This piece joins the front left landing leg of a 59 kg drone to the flat underside of its frame.

The datum is the point on that underside above the leg's top; forward is toward the nose.

- Frame: two M6 screws from below, 42 mm forward and 36 mm rearward of the datum, on the fore-and-aft line through it.
- Leg: a round tube of 25 mm, 1.5 mm wall. Its axis starts 8 mm below the datum. Going down, it leans 7.5° outward and 6.7° forward from square to the frame. The tube begins 14 mm down this axis.
- Two M5 bolts cross the leg sideways, 38 and 64 mm down the axis, with 35 mm between head and nut.
- Hard landing: 1.16 kN along the leg. A brace lower down ties the leg to its partner.
- Rain, mud and spray.
- 20,000 a year.

A tube that meets a plate at a compound angle would take several set-ups to mill from solid. At 20,000 a year a die pays, so I cast it in A380 along the leg's axis, with about 1° of draft. Only the bore, the holes and the cross bolts' seats are machined (the seats are sunk in their ribs and wouldn't draw from the die); powder coat keeps off the wet.

The landing load shouldn't hang on the cross bolts. The 25.2 mm bore therefore stops at a ledge 3 mm thick, open to about 22 mm, and the tube's end stands on it. 1.16 kN on some 107 mm² is 11 MPa.

The sleeve is 31 mm across at its mouth, which leaves 2.9 mm of wall, and reaches 78 mm down the axis, past both bolts. Ribs at its sides carry flat seats for the bolts.

The top plate is 5 mm thick, 44 mm wide and 99 mm long. Two webs run from the sleeve to the rear screw and pass on either side of it, so they stiffen the plate and leave room for the screw's head.

CAD program (build123d, mm):

```python
"""Front left leg socket. The origin is where the leg's axis starts, 8 mm below the datum; z runs up the leg, not square to the frame, and x outward."""

import math
from build123d import *

X = Vector(1, 0, 0)
Z = Vector(0, 0, 1)
CUT, SIDES = Mode.SUBTRACT, (1, -1)
CLEAR = {3: 3.4, 4: 4.5, 5: 5.5, 6: 6.6, 8: 9}  # clearance holes, ISO 273
MOULD_DRAFT = 0.6
FORGE_DRAFT = 3
STEEL_DRAFT = 5
LEAN, FORGE_LEAN, STEEL_LEAN = (math.tan(math.radians(angle)) for angle in (MOULD_DRAFT, FORGE_DRAFT, STEEL_DRAFT))
DECK_CENTRE, DECK_SLOPE = (0, -35, 521.5), 8
DECK = Pos(DECK_CENTRE) * Rot(-DECK_SLOPE, 0, 0)
BEAM_H = 50
SIDE_X, CROSS_Y = 185, 478
SPIGOT_SCREWS = (47, 73)
CORNER_SCREW = -5
LEG_D = 25
LEG_TOPS, LEG_DROP, LEG_START = (-441, 471), 8, 14  # along the deck and under the beam; the tube begins so far down its socket
LOOP = [(250, -602, 72), (256, -505, 12), (251, -297, 92), (261, 316, 90), (277, 535, 12.5), (276, 668, 72)]  # knee, foot, raised middle, foot, knee
SOCKET_D, SOCKET_L, SOCKET_PLATE, SOCKET_WEB, SOCKET_BOLTS = 31, 78, 5, (12.5, 16.5), (38, 64)
SOCKET_BORE, SOCKET_GRIP, SOCKET_SEAT, SOCKET_LEDGE, DIE_LEAN = LEG_D + 0.2, 35, 12, 3, math.tan(math.radians(1.1))


def outline(corners):
    """A face through corners (x, y) or (x, y, radius)."""
    points, ends = [Vector(c[0], c[1]) for c in corners], []
    for k, corner in enumerate(corners):
        here, radius = points[k], corner[2] if len(corner) > 2 else 0
        back, on = (points[k - 1] - here).normalized(), (points[(k + 1) % len(points)] - here).normalized()
        half = math.acos(max(-1, back.dot(on))) / 2
        run = radius / math.tan(half)
        ends.append((here + back * run, here + (back + on).normalized() * (radius / math.sin(half) - radius), here + on * run) if radius else (here,))
    edges = []
    for this, following in zip(ends, ends[1:] + ends[:1]):
        edges += [Edge.make_three_point_arc(*this)] if len(this) > 1 else []
        edges += [Edge.make_line(this[-1], following[0])] if (this[-1] - following[0]).length > 1e-6 else []
    face = Face(Wire(edges))
    return face if face.normal_at().Z > 0 else -face


def oblong(x, y, radius=0):
    return [(x[0], y[0], radius), (x[1], y[0], radius), (x[1], y[1], radius), (x[0], y[1], radius)]


def both(half):
    return -half, half


def shrunk(corners, by):
    """An outline with every side moved inward."""
    points, out = [Vector(c[0], c[1]) for c in corners], []
    sense = sum(points[k - 1].cross(here).Z for k, here in enumerate(points))
    for k, here in enumerate(points):
        back, on = (points[k - 1] - here).normalized(), (points[(k + 1) % len(points)] - here).normalized()
        inward, radius = by * math.copysign(1, on.cross(back).Z * sense), sum(corners[k][2:])
        moved = here + (back + on) * (inward / back.cross(on).length)
        out.append((moved.X, moved.Y, radius and max(radius - inward, 0.5)))
    return out


def point(frame, *at):
    return (frame * Pos(Vector(*at))).position


def tapered(corners, span, plane=Plane.XY, mode=Mode.ADD, lean=LEAN):
    """Extrudes an outline with draft: it has its size at the first height, and shrinks toward the second."""
    loft([plane.offset(z) * outline(shrunk(corners, abs(z - span[0]) * lean)) for z in span], ruled=True, mode=mode)


def rod(start, way, d, length, mode=Mode.ADD, taper=0):
    """A round boss or hole; its radius grows by taper for each millimetre."""
    plane = Plane(Vector(start), z_dir=way)
    add(Solid.make_cone(d / 2, d / 2 + taper * length, length, plane) if taper else Solid.make_cylinder(d / 2, length, plane), mode=mode)


def cross_hole(middle, way, d, length):
    rod(Vector(middle) - way * (length / 2), way, d, length, CUT)


def leg_frame(end, side=1):
    """At the top of a leg, with z up along it and x toward the aircraft's left. end: 0 front, 1 rear."""
    top = point(DECK, side * SIDE_X, LEG_TOPS[end], -BEAM_H / 2 - LEG_DROP)
    x, y, z = LOOP[-end]
    up = (top - Vector(side * x, y, z)).normalized()
    return Plane(top, x_dir=X - up * up.X, z_dir=up).location


SOCKET_SCREWS = [[(SIDE_X, a - CROSS_Y) for a in (CORNER_SCREW, SPIGOT_SCREWS[1])], [*((SIDE_X, CROSS_Y - a) for a in SPIGOT_SCREWS[::-1]), (SIDE_X - SPIGOT_SCREWS[0], CROSS_Y)]]


def socket_top(end):
    """The frame's underside, in a left leg's frame."""
    return Plane(leg_frame(end).inverse() * DECK * Pos(SIDE_X, 0, -BEAM_H / 2))


def socket_holes(end):
    """Middle, direction, diameter and length of a socket's screw holes."""
    top = socket_top(end)
    return [*((top.from_local_coords((x - SIDE_X, y, -SOCKET_PLATE / 2)), -top.z_dir, CLEAR[6], SOCKET_PLATE) for x, y in SOCKET_SCREWS[end]),
            *((Z * -down, X, CLEAR[5], SOCKET_GRIP) for down in SOCKET_BOLTS)]


def socket_casting(end):
    """A webbed socket under a left corner, cast along the leg, with the bolts' seats already machined."""
    top, ((_, first), (_, second), *inboard) = socket_top(end), SOCKET_SCREWS[end]
    last = max(second + 11, LEG_TOPS[end] + 24)
    wing = [corner for x, y in inboard for corner in ((x - SIDE_X - 11, last, 9), (x - SIDE_X - 11, y - 12, 9))] or [(-23, last, 9)]
    plate = [(-23, first - 10, 9), (21, first - 10, 9), (21, last, 9), *wing]
    toe, (inner, outer) = top.from_local_coords((0, first if end else second)), SOCKET_WEB
    web = [(outer, 0, 0), (outer, abs(toe.Y), 0), (inner, abs(toe.Y), 0), (inner, 17, 3), (4, 13, 0), (4, 0, 0)]
    with BuildPart() as socket:
        for side in SIDES:
            tapered([(side * x, math.copysign(y, toe.Y), r) for x, y, r in web], (toe.Z + 5, -42), lean=DIE_LEAN / 2)
        split(bisect_by=Plane((0, toe.Y, toe.Z), z_dir=(0, -(toe.Z + 42) / toe.Y, 1)))
        rod((0, 0, -SOCKET_L), Z, SOCKET_D, SOCKET_L + 24, taper=DIE_LEAN)
        tapered(oblong(both(SOCKET_GRIP / 2 + 0.3), both(4), 1.5), (6 - SOCKET_L, 24), lean=-DIE_LEAN)
        split(bisect_by=top.offset(-1), keep=Keep.BOTTOM)
        loft([top * outline(plate), Pos(0, 0, -SOCKET_PLATE / top.z_dir.Z) * (top * outline(shrunk(plate, SOCKET_PLATE * DIE_LEAN / top.z_dir.Z)))], ruled=True)
        rod((0, 0, -SOCKET_L), Z, SOCKET_BORE - 0.6, SOCKET_L + 24, CUT, -DIE_LEAN)
        rod((0, 0, SOCKET_LEDGE - LEG_START), Z, LEG_D + 1, SOCKET_L, CUT, DIE_LEAN)
        for down in SOCKET_BOLTS:
            for side in SIDES:
                rod((side * SOCKET_GRIP / 2, 0, -down), X * side, SOCKET_SEAT, 4, CUT)
    return socket.part


end = 0

with BuildPart() as socket:
    add(socket_casting(end))
    rod((0, 0, -LEG_START), -Z, SOCKET_BORE, SOCKET_L, CUT)
    for hole in socket_holes(end):
        cross_hole(*hole)

result = socket.part
```
